Pivot for a small hand lever that lies flat on the toe of a cast-iron plane. Datum: the toe's top face, on the pivot axis.

- The lever is hardened steel sheet, 1.52 mm thick, with a 2.5 mm hole. The pin must stay in the lever when it is lifted off.
- The toe has a blind hole, 4 mm in diameter and 5.5 mm deep.
- The lever swings 62° in all and must lie flat on the toe.
- At the end of the swing, a finger pushes with 50 N at 34 mm from the axis, against a stud as near as 12.7 mm. This leaves 84 N across the pivot.
- A clamping knob with an 11.5 mm neck comes as near as 12.7 mm between axes, on top of the lever.
- Dusty, lightly oiled; 20,000 a year.

The pin is fixed to the lever and turns in the toe, so lever and pivot lift off together. It is cold headed from soft C10C wire, because its end has to be peened.

A 2.5 mm tenon passes through the lever and is closed into a low domed head, 3.8 mm across and 0.9 mm high, well clear of the knob's neck. The shoulder below the tenon gives the peening something to work against and grips the sheet. At 84 N the tenon's shear is 84/4.9 = 17 MPa.

The body is 3.8 mm in diameter, with 0.2 mm of play in its hole. It is 4.5 mm long and ends 1 mm above the hole's floor, so the lever rests on the toe and not on the pin. A 0.3 mm chamfer helps it in.

CAD program (OpenSCAD, mm):

```openscad
// Eccentric pin. The lever's pivot, riveted in its rear end; its body turns in the toe pad

$fn = 96;

ECC_T = 1.52;
ECC_PIN_D = 3.8;
ECC_PIN_L = 4.5;
ECC_TENON_D = 2.5;
body_d = ECC_PIN_D;
body_l = ECC_PIN_L;
tenon_d = ECC_TENON_D;
grip = ECC_T;
head_d = 3.8;
head_h = 0.9;

// domed head: sphere centred on the pin's axis
dome_r = (pow(head_d / 2, 2) + pow(head_h, 2)) / (2 * head_h);
dome_a = atan2(dome_r - head_h, head_d / 2); // angle of the rim above the sphere's equator
dome_steps = 24;

module dome_profile_pin() {
    dome = [for (i = [1 : dome_steps])
        let (a = dome_a + (90 - dome_a) * i / dome_steps)
        [dome_r * cos(a), grip + head_h - dome_r + dome_r * sin(a)]];

    polygon(concat(
        [[0, -body_l], [body_d / 2 - 0.3, -body_l], [body_d / 2, 0.3 - body_l], [body_d / 2, 0],
         [tenon_d / 2, 0], [tenon_d / 2, grip], [head_d / 2, grip]],
        dome
    ));
}

rotate_extrude()
    dome_profile_pin();
```
